- This member of a telescoping rail is screwed to a server chassis and comes away with it.
- Datum: x back from its front face, y from its centreline, d inwards from the chassis face.
- Ball rows: 4.5 mm balls, centres at y ±13.89, d 4.33; they bear between x 191 and 592.
- Chassis: M4 pan-head screws, heads inside, at several places along the length.
- Latch pivot: 3 mm rivet shank at x 358, y 0, flush with the chassis face.
- Guide block: its front edge, y ±6.5 and d 5.8 to 7.0, is pushed from x = 1.2 as the rail shuts.
- Bumper: 21.2 wide with round ends, centred at x 600.6; the rear end must grip it lightly when shut.
- The rear end must find its own way between the balls.
- Room: 610 mm long.
- Load: 189 N at mid-length; 250 N at the pivot or at the front.
- 60,000 a year.

The ball rows and the flat chassis face call for a shallow channel with a raceway in the outside of each leg. I roll it from 1.2 mm DC01 strip that is already zinc plated. It is 606 mm long. Six slots, 4.5 mm wide and 50 or 70 mm long, accept varied chassis hole patterns, and the pivot hole is countersunk on the chassis face.

The front is bent into a flange 19 mm wide and 7.2 mm high, which covers the block's edge fully. Two darts near the legs stiffen the bend. The flange is bent only after the member has been fed over the block from behind.

At the rear a notch in the web separates the tips of the legs, so that they can be pinched in by 0.5 mm each. The pinched tips lead the member between the balls. They also squeeze past the bumper by almost 0.7 mm a side and then rest on it with about 0.2 mm, which keeps the rail shut.

The part in OpenSCAD (millimetres):

```openscad
/*
Inner member. As set, or as it leaves the rolls, with the front flange flat and the tips straight.

The chassis face is on top, at z = 12.7, so d = 12.7 - z; x and y are the brief's.
*/

$fn = 96;

HEIGHT = 45;
DEPTH = 12.7;
T = 1.2;  // strip of the three members
R = 1.2;  // and its inside bend radius
EDGE = 1.3;  // flat that the rolls need beyond the last bend
QUARTER = PI / 2 * (R + T / 2);  // length of a square bend
SLOT_W = 4.5;  // clearance for M4, ISO 273
DART_L = 6;
DART_W = 4;
BALL = 4.5;  // graded to the gauged raceways
PRELOADS = [0.03, 0.005];  // outer and inner rows; the inner so light that its member skids out by hand
RACE = 0.52 * BALL;
// a raceway's centre lies so far beyond its ball's
OUTER_SHIFT = RACE - (BALL - PRELOADS[0]) / 2;
INNER_SHIFT = RACE - (BALL - PRELOADS[1]) / 2;
LEAN = 24;
COS = cos(LEAN);
CORNER = R + T + RACE;  // from a raceway's centre to that of the web's corner
OUTER_BALL_Y = HEIGHT / 2 - T - RACE + OUTER_SHIFT;
INNER_BALL_Y = OUTER_BALL_Y + OUTER_SHIFT + INNER_SHIFT - (2 * RACE + T) * COS;
TAB_X = 600;
INNER_END = 606;
INNER_Z = DEPTH - T;
INNER_WEB = INNER_BALL_Y + INNER_SHIFT - CORNER * COS;
INNER_PATH = [[INNER_WEB, -90 - LEAN, R], [0, 2 * LEAN, RACE], [EDGE, 0, 0]];  // flat, angle, radius
INNER_SLOTS = [[38, 50], [115, 50], [196, 70], [297, 50], [390, 50], [547, 50]];
// front flange, which drives the middle member home
NOSE_W = 19;
NOSE_H = 7.2;
NOSE_R = 2;
// its darts stand close to the legs
NOSE_DART_H = 3.2;
NOSE_DART_PITCH = 13;
NOSE_FLAT = QUARTER + NOSE_H - T - R;  // the rolls leave it flat and it is bent after fitting
NOTCH = [[TAB_X, 7], [INNER_END, 8.5]];  // rear notch, half
PINCH = 0.5;  // the tips beside the notch are pinched in, and lead the member into the balls
RIVET_HOLE = 3.1;
RIVET_SINK = 4.5;
PIVOT_X = 358;

formed = true;

root_x = NOTCH[0][0];
root_y = NOTCH[0][1];
mouth_y = NOTCH[1][1];
pinch = formed ? PINCH : 0;
eps = 0.01;  // overlap of cutters and joints


// The station [x, y, heading] after a bend; r is negative to the right.
function turn(station, angle, r) =
    let (way = station[2], turned = way + angle)
    [station[0] + r * (sin(turned) - sin(way)), station[1] - r * (cos(turned) - cos(way)), turned];

// Stations along flats and bends, beyond the start; t is added to the diameter of each bend.
function centre_line(path, start, t, i = 0) =
    let (
        flat = path[i][0],
        angle = path[i][1],
        r = sign(angle) * (path[i][2] + t / 2),
        way = start[2],
        end = [start[0] + flat * cos(way), start[1] + flat * sin(way), way],
        n = ceil(abs(angle) * $fn / 360),
        steps = concat(
            flat > 0 ? [end] : [],
            [for (j = [1:1:n]) turn(end, angle * j / n, r)]
        )
    )
    i + 1 < len(path)
        ? concat(steps, centre_line(path, steps[len(steps) - 1], t, i + 1))
        : steps;

// The point at an offset to the left of the centre line.
function beside(station, offset) =
    [station[0] - offset * sin(station[2]), station[1] + offset * cos(station[2])];

// The section of a strip that starts level, its underside at z, and follows the path to one side.
module bent(path, t, z) {
    start = [0, z + t / 2, 0];
    stations = concat([start], centre_line(path, start, t));
    last = len(stations) - 1;
    polygon(concat(
        [for (i = [0:last]) beside(stations[i], t / 2)],
        [for (i = [last:-1:0]) beside(stations[i], -t / 2)]
    ));
}

// Two wedges in the corner (x, z) of a bend.
module darts(x, z, run, rise, width, pitch) {
    for (side = [-1, 1])
        translate([0, side * pitch / 2, 0])
            rotate([90, 0, 0])
                linear_extrude(width, center = true)
                    polygon([
                        [x - eps, z + eps],
                        [x + run, z + eps],
                        [x + run, z],
                        [x, z + rise],
                        [x - eps, z + rise]
                    ]);
}

// tip beside the notch
module tip() {
    length = INNER_END - root_x;
    translate([root_x, 0, 0])
        multmatrix([
            [1, 0, 0, 0],
            [-pinch / length, 1, 0, 0],
            [0, 0, 1, 0],
            [0, 0, 0, 1]
        ])
            rotate([90, 0, 90])
                linear_extrude(length)
                    bent(INNER_PATH, T, INNER_Z);
}

module notch() {
    half = [[root_x, root_y], [INNER_END, mouth_y - pinch], [INNER_END + 1, mouth_y - pinch]];
    translate([0, 0, INNER_Z - eps])
        linear_extrude(T + 2 * eps)
            polygon(concat(
                half,
                [for (i = [2:-1:0]) [half[i][0], -half[i][1]]]
            ));
}

module slot(length, width) {
    hull()
        for (side = [-1, 1])
            translate([side * (length - width) / 2, 0])
                circle(d = width);
}

module rivet_hole() {
    translate([0, 0, INNER_Z - eps])
        cylinder(h = T + 2 * eps, d = RIVET_HOLE);
    translate([0, 0, DEPTH - RIVET_SINK / 2])
        cylinder(h = RIVET_SINK / 2 + eps, r1 = 0, r2 = RIVET_SINK / 2 + eps);
}

// web and legs
module channel() {
    difference() {
        union() {
            translate([T + R, 0, 0])
                rotate([90, 0, 90])
                    linear_extrude(root_x - T - R + eps) {
                        bent(INNER_PATH, T, INNER_Z);
                        mirror([1, 0]) bent(INNER_PATH, T, INNER_Z);
                    }
            tip();
            mirror([0, 1, 0]) tip();
        }
        notch();
        for (s = INNER_SLOTS)
            translate([s[0], 0, INNER_Z - eps])
                linear_extrude(T + 2 * eps)
                    slot(s[1], SLOT_W);
        translate([PIVOT_X, 0, 0])
            rivet_hole();
    }
}

// Flat of the front flange, towards -x, with its far corners rounded.
module tongue(length) {
    linear_extrude(T)
        hull() {
            for (side = [-1, 1])
                translate([NOSE_R - length, side * (NOSE_W / 2 - NOSE_R)])
                    circle(NOSE_R);
            translate([NOSE_R - length, -NOSE_W / 2])
                square([length - NOSE_R + eps, NOSE_W]);
        }
}

// front flange
module nose() {
    if (formed) {
        translate([T + R + eps, 0, 0])
            rotate([90, 0, 180])
                linear_extrude(NOSE_W, center = true)
                    bent([[eps, -90, R]], T, INNER_Z);
        translate([T, 0, DEPTH - T - R])
            rotate([0, -90, 0])
                tongue(NOSE_H - T - R);
    } else {
        translate([T + R, 0, INNER_Z])
            tongue(NOSE_FLAT);
    }
}

module inner() {
    difference() {
        union() {
            channel();
            nose();
            if (formed)
                darts(T, INNER_Z, DART_L, -NOSE_DART_H, DART_W, NOSE_DART_PITCH);
        }
        if (formed)
            darts(0, DEPTH, DART_L, -NOSE_DART_H, DART_W - 2 * T, NOSE_DART_PITCH);
    }
}

inner();
```
